- Job: at the tail of an indexing head's spindle, pass the end screw's clamping force to the index plate and shut in the plate's drive key.
- Datum: the plate's flat rear face, on the spindle axis.
- Plate: a 9 mm hole through a 1 mm lip, with the spindle's end bearing on the lip's far side. A 3 mm wide keyway opens through the face and reaches 7.4 mm from the axis. The key ends 0.2 mm inside the face.
- Screw: M6 x 12 button head, with a 12 x 0.5 mm shim washer under it. The spindle's thread runs 11 mm deep from the spindle's end.
- Room: from 3.5 mm behind the face, a plunger sleeve comes within 12 mm of the axis.
- Quantity: 100 a year.
- It is exposed to chips and neat cutting oil, and comes off whenever the plate or spindle is replaced.

The diameter follows from the keyway, whose corners lie √(7.4² + 1.5²) = 7.55 mm from the axis. At 17 mm across, less a 0.3 mm chamfer, the flat face reaches 8.2 mm and covers them by 0.65 mm. The shim washer alone reaches 6 mm and would leave part of the keyway open to chips. The plunger sleeve lies 3.5 mm further out.

The 6.6 mm hole gives the M6 screw 0.3 mm a side. It is smaller than the plate's 9 mm hole, so the washer bridges that hole and presses on the lip round it.

With a thickness of 2.5 mm, the screw reaches 12 - 0.5 - 2.5 - 1 = 8 mm into the spindle, 3 mm short of the thread's end, so it clamps before it bottoms.

It is turned and parted off from 303 stainless bar, which cuts freely and needs no coating.

CAD program (FreeCAD, mm):

```python
"""Spindle washer."""

import FreeCAD as App
import Part
from FreeCAD import Vector

EDGE = 0.3  # edge break
M6_CLEAR = 6.6
CAP_D, CAP_T = 17, 2.5
MOUTH = 0.2


def rims(shape, d):
    """The circular edges of one diameter."""
    return [
        e for e in shape.Edges
        if isinstance(e.Curve, Part.Circle) and abs(e.Curve.Radius - d / 2) < 1e-6
    ]


washer = Part.makeCylinder(CAP_D / 2, CAP_T)
washer = washer.makeChamfer(EDGE, rims(washer, CAP_D))

# A through hole with chamfered mouths
bore = Part.makeCylinder(M6_CLEAR / 2, CAP_T + 2, Vector(0, 0, -1))
washer = washer.cut(bore)
washer = washer.makeChamfer(MOUTH, rims(washer, M6_CLEAR))

result = washer
Part.show(result)
```
